Please design the stopper body for a one-litre swing-top bottle. Heights are from the bottle's lip, with the closure shut.

A 3 mm wire bar, straight for 30 mm between its bends, crosses the stopper 6 mm above the lip and pulls it down with up to 285 N. The bar bows slightly under load, and the stopper must turn on it. Below sits a replaceable rubber ring, 28.4 mm across. Its top face must be held 3 mm above the lip, and it reaches 4.5 mm below. Its free hole tapers from 12.4 mm at the top to 10 mm; it is stretched on by hand, by no more than half, and must stay on. Nothing may leak between ring and stopper.

The bore is 18 mm. The stopper lifts 11.6 mm before it swings aside, so it must end less than 11 mm below the lip. Food contact, washing at 80 °C, 200,000 a year; we mould small plastic parts but have no kiln.

With no kiln, porcelain would have to be bought, so I injection mould the stopper in white food-grade PP.

The bar's hole is 3.3 mm over the middle 12 mm, right above the stem, where the average pressure is 285 / (12 × 3) = 8 MPa. From there it flares to 4.2 mm, so the bowed bar clears the mouths.

The ring seals against the shoulder and a band below it, 14.2 mm tapering to 14.0 mm, which stretches its hole by 15%. The button's rounded rim is 13.9 mm, just smaller, so one solid mould core can form shoulder and band without a seam and still let the button out. That rim holds the ring on and stretches its 10 mm end by 39%. The button ends 8.5 mm below the lip.

To avoid thick sections I core the stem 6 mm wide, cut a window over the bar from each side down to a 1.5 mm web, and sink two curved pockets into the shoulder, where the ring covers them.

CAD program (CadQuery, mm):

```python
"""Stopper, upright. Z = 0 is the outer edge of its shoulder, 3 mm above the bottle's lip; only bar_z and shoulder_z are heights above the bottle's base."""

from math import cos, radians, sin, tan
import cadquery as cq

wire_d = 3
bar_z = 310
shoulder_z = 307
head_d, head_foot_d, head_h, head_dome, head_r = 27, 23, 11.8, 1.2, 2
stem_top_d, stem_d, stem_l, seat_drop = 12, 10.4, 7.5, 0.3
band_d, band_end_d, band_l, band_chamfer, throat_r = 14.2, 14, 2, 1, 1.5
button_d, button_end_d, button_h, button_r = 14.2, 12, 4, 1
seat_d, seat_l, flare_d = 3.3, 12, 4.2
core_d, core_top, core_r = 6, -1.2, 1
window_d, window_z, web_t = 6.5, 6.5, 1.5
pocket_r, pocket_w, pocket_arc, pocket_top = 8.4, 2.2, 90, 10
core_draft, edge_r = 0.6, 0.5


def stopper_pockets():
    """Two curved pockets, in front of the stem and behind it, which open in the shoulder outside the band."""
    start = radians(90 - pocket_arc / 2)
    inner, outer = pocket_r - pocket_w / 2, pocket_r + pocket_w / 2
    inner_x, inner_y = inner * cos(start), inner * sin(start)
    outer_x, outer_y = outer * cos(start), outer * sin(start)
    return (
        cq.Workplane("XY", origin=(0, 0, -band_l))
        .moveTo(outer_x, outer_y)
        .threePointArc((0, outer), (-outer_x, outer_y))
        .tangentArcPoint((-inner_x, inner_y), relative=False)
        .tangentArcPoint((inner_x, inner_y), relative=False)
        .tangentArcPoint((outer_x, outer_y), relative=False)
        .close()
        .extrude(pocket_top + band_l, taper=core_draft)
        .faces(">Z")
        .edges()
        .fillet(edge_r)
        .mirror("XZ", union=True)
    )


def stopper_windows():
    return (
        cq.Workplane("ZY", origin=(head_d / 2, 0, window_z))
        .circle(window_d / 2)
        .extrude((head_d - web_t) / 2, taper=core_draft)
        .faces("<X")
        .edges()
        .fillet(core_r)
        .mirror("YZ", union=True)
    )


top, rim, foot = (0, head_h + head_dome), (head_d / 2, head_h), (head_foot_d / 2, 0)
root, band_end = (band_d / 2, -seat_drop), (band_end_d / 2, -band_l)
throat, waist = (stem_top_d / 2, -band_l - band_chamfer), (stem_d / 2, -stem_l)
barb, nose = (button_d / 2, -stem_l - seat_drop / 2), (button_end_d / 2, -stem_l - button_h)
slope = tan(radians(core_draft))
core_end, core_mouth = (core_d / 2, core_top), (core_d / 2 + slope * (core_top - nose[1]), nose[1])

outline = cq.Wire.assembleEdges([
    cq.Edge.makeTangentArc(cq.Vector(*top), cq.Vector(1, 0), cq.Vector(*rim)),
    cq.Edge.makeTangentArc(cq.Vector(*rim), cq.Vector(0, -1), cq.Vector(*foot)),
    *cq.Wire.makePolygon([
        cq.Vector(*p)
        for p in (foot, root, band_end, throat, waist, barb, nose, core_mouth, core_end, (0, core_top), top)
    ]).Edges(),
])
section = cq.Sketch().face(outline)
for corner, radius in [(rim, head_r), (nose, button_r), (core_end, core_r), (throat, throat_r),
                       *[(c, edge_r) for c in (foot, root, waist, barb, core_mouth)]]:
    section = section.vertices(cq.selectors.NearestToPointSelector((*corner, 0))).fillet(radius).reset()

wire_seat = (
    cq.Workplane("YZ", origin=(-head_d / 2, 0, bar_z - shoulder_z + (seat_d - wire_d) / 2))
    .circle(flare_d / 2)
    .workplane(offset=(head_d - seat_l) / 2)
    .circle(seat_d / 2)
    .workplane(offset=seat_l)
    .circle(seat_d / 2)
    .workplane(offset=(head_d - seat_l) / 2)
    .circle(flare_d / 2)
    .loft(ruled=True)
)

result = (
    cq.Workplane("XZ")
    .placeSketch(section)
    .revolve(360, (0, 0, 0), (0, 1, 0))
    .cut(wire_seat)
    .cut(stopper_windows())
    .cut(stopper_pockets())
)
```
